This lid covers battery and inverter behind the tower of a tow tractor, and is its load deck. Lengths are from the tower's rear wall, heights from the floor, widths from the middle.

- It stands on two ledges, 470 to 500 out. At 55 back they are 557 high, and fall 5.4° rearward.
- M6 tabs on the ledges: faces 483.5 out, threads 20 above the ledge, 110 and 995 along it from that point.
- Leads beneath reach 598 high. Five ribs, 20 high, go under the top.
- In each side: grips 86 × 30 at 498 and 794, 573 high; a stop button's cup, 96 across, at 948, 546 high.
- A switch panel stands 1,077 back, 190 to 415 to the left, up to 580 high.
- The deck under the rear wall is 447 high.
- A seal needs a 10 mm gap in front.
- 100 kg, spread; rain; 200 a year.

The ribs carry the load across, so the sheet only has to span between them. 1.5 mm DC01 does that, folds cleanly, and keeps the sheet to about 16 kg, so that it can be lifted off.

Leads at 598, a gap of 2.5, ribs of 20 and the sheet itself put the top at 622 mm. Top, sides and rear wall are one laser-cut blank with three folds, rounded to 9 mm outside. Only the two rear corners are welded, so no seam crosses the top, where water stands. The folds alone would leave a hole at the top of each corner, 11 mm each way, which lets rain in and is too wide for a bead to close. So a corner piece of the same sheet, 11 mm each way and rounded to 9 mm like the folds, is welded in tight all round. Its seams reach only 2 mm into the flat of the top.

The sides are cut along the ledges' slope and grow from 61 to 162 mm. At the bottom the rear wall narrows to 467 mm each way and drops between the ledges with 3 mm to spare. Its notch is 209 mm wide and ends at 568, so it laps the switch panel by 8 mm at the sides and 12 at the top. The lid then lifts straight off while the switches stay.

The part in FreeCAD (millimetres):

```python
"""Lid. Top, sides and rear wall in one sheet; the two rear corners are welded, each with a corner piece at its top. With its ribs it weighs 21 kg, with cups, buttons, grips and mat about 24, and it lifts straight off.
The tower's rear wall is at Y = 170, the floor at Z = 0; +Y points rearward and +X to the left."""

import math
import FreeCAD as App
import Part
from FreeCAD import Vector


def sin(angle):
    return math.sin(math.radians(angle))


def cos(angle):
    return math.cos(math.radians(angle))


FORE = Vector(0, -1, 0)
PORT = Vector(1, 0, 0)
CLEAR = {3: 3.4, 4: 4.5, 5: 5.5, 6: 6.6, 8: 9, 10: 11, 12: 13.5, 16: 17.5, 22: 22.4}
HALF_WIDTH = 500
THIN_T = 1.5
LEDGE_Y = 225
LEDGE_Z = 557
LEDGE_FALL = 5.4
LEDGE_W = 30
LID_X, LID_Z, LID_FRONT_Y, LID_BACK_Y, LID_R = 485, 622, 180, 1250, 9
GRIPS = [(668, 573), (964, 573)]
GRIP_WINDOW = (86, 30)
CUP_AT = (1118, 546)
CUP_D = 96
LID_TABS = (110, 995)
TAB_HOLE = 20
PANEL_X = (190, 415)
PANEL_TOP_Z = 580
FLOOR_T = 10
DECK_Z = 437
DECK_TOP = DECK_Z + FLOOR_T


def block(x0, x1, y0, y1, z0, z1):
    return Part.makeBox(x1 - x0, y1 - y0, z1 - z0, Vector(x0, y0, z0))


def rounded(shape, radius, axis, min_y=-math.inf, min_z=-math.inf):
    """The shape with its edges along an axis rounded, those behind min_y and over min_z."""
    edges = [
        e for e in shape.Edges
        if abs(e.tangentAt(e.FirstParameter).dot(axis)) > 0.99
        and e.CenterOfMass.y > min_y and e.CenterOfMass.z > min_z
    ]
    return shape.makeFillet(radius, edges)


def prism(points, direction):
    return Part.Face(Part.makePolygon(points + points[:1])).extrude(direction)


def bore(point, diameter):
    """A cylinder through both sides, at (y, z)."""
    return Part.makeCylinder(diameter / 2, 2 * LID_X, Vector(-LID_X, *point), PORT)


def on_ledge(distance, height):
    """(y, z) of a point that far along the ledge and that high over it."""
    return (LEDGE_Y + distance * cos(LEDGE_FALL) + height * sin(LEDGE_FALL),
            LEDGE_Z - distance * sin(LEDGE_FALL) + height * cos(LEDGE_FALL))


wall, flat_x, flat_y, flat_z = LID_X - THIN_T, LID_X - LID_R - 2, LID_BACK_Y - LID_R - 2, LID_Z - LID_R - 2

# top and sides, down to the ledge
outside = rounded(block(-LID_X, LID_X, LID_FRONT_Y, LID_BACK_Y, DECK_TOP, LID_Z), LID_R, FORE, min_z=flat_z)
inside = rounded(block(-wall, wall, LID_FRONT_Y - 1, LID_BACK_Y + 1, DECK_TOP - 1, LID_Z - THIN_T),
                 LID_R - THIN_T, FORE, min_z=flat_z)
below_ledge = prism([Vector(-LID_X - 1, *on_ledge(d, h)) for d, h in ((-100, 0), (1100, 0), (1100, -150), (-100, -150))],
                    PORT * (2 * LID_X + 2))
lid = outside.cut(inside).cut(below_ledge)

# the side's bend and the rear one carry on, until they meet
outside = rounded(block(-LID_X - 2, LID_X + 2, flat_y, LID_BACK_Y, flat_z, LID_Z),
                  LID_R, PORT, min_y=flat_y + 1, min_z=flat_z + 1)
inside = rounded(block(-LID_X - 3, LID_X + 3, flat_y - 1, LID_BACK_Y - THIN_T, flat_z - 1, LID_Z - THIN_T),
                 LID_R - THIN_T, PORT, min_y=flat_y + 1, min_z=flat_z + 1)
mitred = prism([Vector(-flat_x, flat_y, flat_z), Vector(flat_x, flat_y, flat_z),
                Vector(LID_X + 2, LID_BACK_Y + 2, flat_z), Vector(-LID_X - 2, LID_BACK_Y + 2, flat_z)],
               Vector(0, 0, LID_Z + 2 - flat_z))
rear_bend = outside.cut(inside).common(mitred)
lid = lid.cut(mitred)

# rear wall
upper_x, lower_x = wall - 0.5, HALF_WIDTH - LEDGE_W - 3
outline = [(-lower_x, DECK_TOP + 2), (lower_x, DECK_TOP + 2), (lower_x, 466), (upper_x, 466),
           (upper_x, flat_z), (-upper_x, flat_z), (-upper_x, 466), (-lower_x, 466)]
rear_wall = prism([Vector(x, LID_BACK_Y, z) for x, z in outline], FORE * THIN_T)
notch = block(PANEL_X[0] + 8, PANEL_X[1] - 8, LID_BACK_Y - 5, LID_BACK_Y + 5, DECK_TOP - 20, PANEL_TOP_Z - 12)
rear_wall = rear_wall.cut(rounded(notch, 10, FORE))  # notch for the switch panel

lid = lid.fuse([rear_bend, rear_wall]).removeSplitter()  # welded in all round, against rain

openings = []
for y, z in GRIPS:
    window = block(-LID_X, LID_X, y - GRIP_WINDOW[0] / 2, y + GRIP_WINDOW[0] / 2,
                   z - GRIP_WINDOW[1] / 2, z + GRIP_WINDOW[1] / 2)
    openings.append(rounded(window, 3, PORT))
openings.append(bore(CUP_AT, CUP_D))
openings += [bore(on_ledge(d, TAB_HOLE), CLEAR[6]) for d in LID_TABS]
lid = lid.cut(openings)

result = lid
Part.show(result)
```
